This is the forearm shell of a child's prosthetic hand that closes when the wearer bends the wrist. Datum: middle of the wrist axis, x to the elbow, y sideways, z out of the arm's back; mm.

- Hand's ears: radius 8, inner faces y = ±25.5, swing ±30°, on 8.4 journals. Pin heads, 11.6 high, 3.6 long, 1.6 thick, end at y = ±20.6.
- Their stop lugs fill ±25° about −x, in to |y| = 23.1. They leave room for yours, ±55° about +x, out to |y| = 27.9.
- Tendon block: slides in from behind to x = 28.5 to 56.5, underside z = 18.2. Its dovetail foot is 20.8 wide at z = 15.2, 17.6 at z = 17.5. Tendons pull it forward with 100 N.
- Clip behind it: barbs to y = ±11.1, x = 57 to 60.7, z = 15.2 to 16.4. Its bar sits behind the shell's rear edge, from x = 77.7.
- Straps: 50 x 1.2.

Wrist 36 wide, forearm 48 at x = 65. Torque 2 N m. Indoors; ten a year.

The shell must carry 2 N m at the wrist and 100 N from the tendons, and lie on skin. I print it in PLA, arch up on its two edges, so that the dovetail comes out on top. The inside of the arch and the 57 mm roofs of the strap slots then need support, and are smoothed where it comes off.

The arch is open below and its walls are about 3.8 mm thick. The ears are 4.6 mm thick and pass the hand's with 0.3 mm to spare. Their 8.8 mm bores take the journals, and recesses sink the pin heads flush. Each ear has a stop lug and, opposite it, a recess for the mate's. Four faces of 7 mm² on a 6 mm lever bear 12 MPa.

A raised deck at z = 18 holds a groove 3 mm deep, with 2.4 mm of roof left below it. The groove is closed at x = 28.3, so the tendons pull the block against solid material. Side notches catch the clip. Two slots in each wall, 57 x 2.5 mm, pass the strap. The arch's inner edges are chamfered 0.4 mm for the skin.

The model, in FreeCAD:

```python
"""Gauntlet."""

import math
import FreeCAD as App
import Part
from FreeCAD import Vector

GAP = 0.3  # between printed faces that pass each other
FIT = 0.2  # a side, round pins and slides
TOUCH = 0.05  # left at a stop
BED, BED_EDGE = -8, 0.6  # the flat underside of palm and gauntlet, and the chamfer of its edges, which lie on the skin
WRIST_PIN_THICK = 3.6
WRIST_HEAD_W, WRIST_HEAD_LONG = 11.6, 1.6  # it spans the ear's bore
LEAD_IN = 0.3
EAR_R = -BED
PALM_EAR_IN = 25.5
CUFF_EAR_IN, CUFF_EAR_OUT = 20.6, PALM_EAR_IN - GAP
CUFF_OPENING = (10, 8)
JOURNAL_D = 8.4  # the cap's sleeve runs through both ears and bears the wrist's load; the pin only keeps it in
WRIST_SWING = 30
STOP_HALF, STOP_DEEP = 25, 2.4
CUFF_ROWS = [(-10, CUFF_EAR_OUT, 16.2, 2.4, 4), (0, CUFF_EAR_OUT, 16.2, 2.4, 4), (8, CUFF_EAR_OUT, 16.2, 2.4, 3), (20, 26.2, 16.2, 2.35, 0), (40, 29.2, 16.2, 2.35, -3), (65, 32, 16.2, 2.35, -5), (90, 32.8, 16.2, 2.35, -5)]
CUFF_ROOM = [(-12, CUFF_EAR_IN, 12.6, 2.8, 5), (0, CUFF_EAR_IN, 12.6, 2.8, 5), (8, 20.8, 12.6, 2.7, 4), (20, 22.2, 12.6, 2.5, 0), (40, 25.4, 12.6, 2.35, -3), (65, 28.2, 12.6, 2.35, -5), (92, 29, 12.6, 2.35, -5)]
CUFF_FRONT, CUFF_REAR, CUFF_TAIL = 14, 77.5, 88
DECK_TOP, DECK_HALF, DECK_NOSE = 18, 13, 18.5
DOVETAIL_FROM, DOVETAIL_HALF, DOVETAIL_DEEP, DOVETAIL_UNDER = 28.3, 9, 3, 1.6
STRAP_SLOTS, STRAP_SLOT_W, LIP = [(15, 72, 3.8), (15, 72, -2.6)], 2.5, 0.4  # from, to, height
BLOCK = (28, 32.4, 8)  # the tendon block's length, width and height
BLOCK_FROM = DOVETAIL_FROM + FIT
CLIP_FROM = BLOCK_FROM + BLOCK[0] + FIT
CLIP_BARB, CLIP_BARB_H, CLIP_LAND, CLIP_RAMP_IN, CLIP_RAMP_OUT = 0.5, 1.2, 0.5, 20, 35
CLIP_CREST = CLIP_FROM + (CLIP_BARB + FIT + LEAD_IN) / math.tan(math.radians(CLIP_RAMP_IN))
CLIP_CATCH = CLIP_CREST + CLIP_LAND + CLIP_BARB / math.tan(math.radians(CLIP_RAMP_OUT))


def station(rows, x):
    """A shell's row at x, on a smooth curve through the given rows that never overshoots them."""
    k = max(i for i in range(len(rows) - 1) if i == 0 or rows[i][0] <= x)
    step = rows[k + 1][0] - rows[k][0]
    t = (x - rows[k][0]) / step

    def slope(i, c):
        p, q = ((rows[j + 1][c] - rows[j][c]) / (rows[j + 1][0] - rows[j][0]) for j in (max(i - 1, 0), min(i, len(rows) - 2)))
        return step * 2 * p * q / (p + q) if p * q > 0 else 0

    return [(1 + 2 * t) * (1 - t) ** 2 * rows[k][c] + t * (1 - t) ** 2 * slope(k, c) + t * t * (3 - 2 * t) * rows[k + 1][c] + t * t * (t - 1) * slope(k + 1, c) for c in (1, 2, 3, 4)]


def flank(rows, x, z):
    """Half width of a shell at x, z."""
    half, top, n, spring = station(rows, x)
    return half * (1 - (max(z - spring, 0) / (top - spring)) ** n) ** (1 / n)


def arch(x, half, top, n, spring, foot):
    """A shell's section at x: two upright walls from z = foot, and the arch over them. The outside is chamfered at the bed; a room, which reaches below it, flares."""
    points = []
    for k in range(17):
        c, s = math.cos(k * math.pi / 16), abs(math.sin(k * math.pi / 16))
        r = (abs(c) ** n + s ** n) ** (-1 / n)
        points.append(Vector(x, half * r * c, spring + (top - spring) * r * s))
    rise = Vector(0, 0, (top - spring) * math.pi / 16)
    # poles of the cubic spline through the points, with upright ends; the sweeps settle the inner ones
    poles = [points[0], points[0] + rise / 3, *points[1:-1], points[-1] + rise / 3, points[-1]]
    for _ in range(30):
        for k in range(1, 16):
            before, after = 3 if k == 1 else 2, 3 if k == 15 else 2
            poles[k + 1] = (points[k] * 12 - poles[k] * before - poles[k + 2] * after) / (12 - before - after)
    curve = Part.BSplineCurve()
    curve.buildFromPolesMultsKnots(poles, [4] + [1] * 15 + [4], [float(k) for k in range(17)], False, 3)
    toe = half + (BED + BED_EDGE - foot) * (1 if foot < BED else -1)
    walls = Part.makePolygon([points[-1], Vector(x, -half, BED + BED_EDGE), Vector(x, -toe, foot), Vector(x, toe, foot), Vector(x, half, BED + BED_EDGE), points[0]])
    return Part.Wire([curve.toShape(), *walls.Edges])


def arches(rows, foot, count):
    """Evenly spaced sections from the first row to the last."""
    xs = [rows[0][0] + (rows[-1][0] - rows[0][0]) * k / (count - 1) for k in range(count)]
    return [arch(x, *station(rows, x), foot) for x in xs]


def loft(wires):
    """A smooth solid through the sections."""
    return Part.makeLoft(wires, True, False, False, 8)


def upright(points, y=0):
    """Points given by x and z, at y."""
    return [Vector(x, y, z) for x, z in points]


def across(edges):
    """A cutter through both walls, from its outline in the xz plane."""
    return Part.Face(Part.Wire(edges)).extrude(Vector(0, 80, 0)).translated(Vector(0, -40, 0))


def dovetail(x):
    """The dovetail's section at x."""
    floor = DECK_TOP - DOVETAIL_DEEP
    neck = DOVETAIL_HALF
    wide = neck + DOVETAIL_UNDER
    side = [(wide, floor), (wide, floor + 0.8), (neck, DECK_TOP - 0.4), (neck, DECK_TOP + FIT)]
    points = [Vector(x, y, z) for y, z in side + [(-y, z) for y, z in side[::-1]]]
    return Part.Face(Part.makePolygon(points + points[:1]))


def sector(r, half, way):
    """Corners of a sector about the origin, half degrees to each side of +x (way 1) or -x (way -1)."""
    return [(0, 0), *[(way * r * math.cos(math.radians(half * k / 2)), way * r * math.sin(math.radians(half * k / 2))) for k in range(-2, 3)]]


def wrist_stop(face, toward, way):
    """For an ear's face at y, whose mate lies toward +y or -y: its lug on one side of the axis, and the recess for its mate's lug on the other."""
    outer = upright(sector(EAR_R - FIT, STOP_HALF, way)[1:], face - toward)
    inner = upright(sector(JOURNAL_D / 2 + FIT + TOUCH, STOP_HALF, way)[1:], face - toward)
    hollow = Part.Arc(inner[0], inner[2], inner[4]).toShape()
    rim = Part.makePolygon([inner[4], *outer[::-1], inner[0]])
    lug = Part.Face(Part.Wire([hollow, *rim.Edges])).extrude(Vector(0, toward * (1 + STOP_DEEP), 0))

    corners = upright(sector(EAR_R + 2, WRIST_SWING + STOP_HALF + 0.4, -way), face + toward)
    room = Part.Face(Part.makePolygon(corners + corners[:1])).extrude(Vector(0, -toward * (1 + STOP_DEEP), 0))
    return lug, room


def wrist_bore(side):
    """An ear's bore for the cap's journal."""
    bore, length = JOURNAL_D / 2 + FIT, CUFF_EAR_OUT - CUFF_EAR_IN + 1
    profile = [(0, -GAP), (bore + LEAD_IN + GAP, -GAP), (bore, LEAD_IN), (bore, length + GAP), (0, length + GAP), (0, -GAP)]
    points = [Vector(-r, side * (CUFF_EAR_OUT - deep), 0) for r, deep in profile]
    return Part.Face(Part.makePolygon(points)).revolve(Vector(0, 0, 0), Vector(0, 1, 0), 360)


def make_gauntlet():
    cuff = loft(arches(CUFF_ROWS, BED, 13))
    decks = []
    for z, spread in ((DECK_TOP - 6.5, 7.5), (DECK_TOP - 2, 2.6), (DECK_TOP, 0)):  # the raised deck, with its round nose
        half, x = DECK_HALF + spread, DECK_NOSE + DECK_HALF + 3
        nose = Part.Ellipse(Vector(x, 0, z), x - DECK_NOSE + spread * 0.6, half).toShape(math.pi / 2, 3 * math.pi / 2)
        sides = Part.makePolygon([Vector(x, -half, z), Vector(CUFF_TAIL, -half, z), Vector(CUFF_TAIL, half, z), Vector(x, half, z)])
        decks.append(Part.Wire([nose, *sides.Edges]))
    cuff = cuff.fuse(loft(decks))
    cuff = cuff.cut(loft(arches(CUFF_ROOM, BED - 1, 13)))

    # the wrist opening leaves two ears; the rear edge sweeps back
    ear = Part.Arc(*upright([(0, BED), (-EAR_R, 0), (0, EAR_R)])).toShape()
    x, z = CUFF_FRONT - CUFF_OPENING[0], EAR_R + CUFF_OPENING[1]
    top = Part.LineSegment(Vector(0, 0, EAR_R), Vector(x, 0, EAR_R)).toShape()
    front = Part.Ellipse(Vector(CUFF_FRONT, 0, z), Vector(x, 0, z + CUFF_OPENING[1]), Vector(x, 0, z)).toShape(3 * math.pi / 2, 2 * math.pi)
    rest = Part.makePolygon(upright([(CUFF_FRONT, z), (CUFF_FRONT, 30), (-20, 30), (-20, BED - 2), (0, BED - 2), (0, BED)]))
    cuff = cuff.cut(across([ear, top, front, *rest.Edges]))

    sweep = upright([(CUFF_REAR, DECK_TOP - DOVETAIL_DEEP), (CUFF_REAR + 3, 6), (CUFF_TAIL - 1, BED + 4.5), (CUFF_TAIL, BED + 2), (CUFF_TAIL - 2, BED - 0.3)])
    rear = Part.BSplineCurve()
    rear.interpolate(Points=sweep, InitialTangent=Vector(0, 0, -1), FinalTangent=Vector(-1, 0, -0.5))
    rest = Part.makePolygon([sweep[-1], *upright([(CUFF_TAIL + 10, BED - 2), (CUFF_TAIL + 10, 30), (CUFF_REAR, 30)]), sweep[0]])
    cuff = cuff.cut(across([rear.toShape(), *rest.Edges]))

    below = Part.Vertex(Vector(CUFF_REAR / 2, 0, CUFF_ROOM[0][2] - 1))
    inside = min(cuff.Faces, key=lambda face: face.distToShape(below)[0])
    cuff = cuff.makeChamfer(LIP, [e for e in inside.Edges if e.BoundBox.ZMax > EAR_R - 1])  # the arch's edges lie on the forearm

    for side in (-1, 1):
        lug, recess = wrist_stop(side * CUFF_EAR_OUT, side, 1)
        cuff = cuff.cut(recess)
        cuff = cuff.cut(wrist_bore(side))
        cuff = cuff.fuse(lug)
        # the pin's head lies sunk across the bore
        thick, wide = WRIST_PIN_THICK + 2 * FIT, WRIST_HEAD_W + 2 * FIT
        cuff = cuff.cut(Part.makeBox(thick, 2 * WRIST_HEAD_LONG, wide, Vector(-thick / 2, side * CUFF_EAR_IN - WRIST_HEAD_LONG, -wide / 2)))

    r = STRAP_SLOT_W / 2
    for x0, x1, z in STRAP_SLOTS:
        cuff = cuff.cut(across([
            Part.LineSegment(Vector(x0 + r, 0, z - r), Vector(x1 - r, 0, z - r)).toShape(),
            Part.Arc(Vector(x1 - r, 0, z - r), Vector(x1, 0, z), Vector(x1 - r, 0, z + r)).toShape(),
            Part.LineSegment(Vector(x1 - r, 0, z + r), Vector(x0 + r, 0, z + r)).toShape(),
            Part.Arc(Vector(x0 + r, 0, z + r), Vector(x0, 0, z), Vector(x0 + r, 0, z - r)).toShape(),
        ]))
    x0, x1, z = STRAP_SLOTS[0]
    for side in (-1, 1):  # the upper slot's outer lip would be sharp, and is cut back
        sections = []
        for k in range(6):
            x = x0 + (x1 - x0) * k / 5
            y = flank(CUFF_ROWS, x, z + STRAP_SLOT_W / 2) - LIP
            corners = [(y, z), (y + 2, z), (y + 2, z + STRAP_SLOT_W), (y, z + STRAP_SLOT_W), (y, z)]
            sections.append(Part.makePolygon([Vector(x, side * v, w) for v, w in corners]))
        cuff = cuff.cut(loft(sections))

    cuff = cuff.cut(dovetail(DOVETAIL_FROM).extrude(Vector(CUFF_TAIL - DOVETAIL_FROM, 0, 0)))
    # notches for the clip's barbs
    half = DOVETAIL_HALF + DOVETAIL_UNDER + CLIP_BARB + FIT
    cuff = cuff.cut(Part.makeBox(CLIP_CATCH - CLIP_FROM, 2 * half, CLIP_BARB_H + 3 * FIT, Vector(CLIP_FROM + TOUCH, -half, DECK_TOP - DOVETAIL_DEEP)))
    return cuff.removeSplitter()


result = make_gauntlet()
Part.show(result)
```
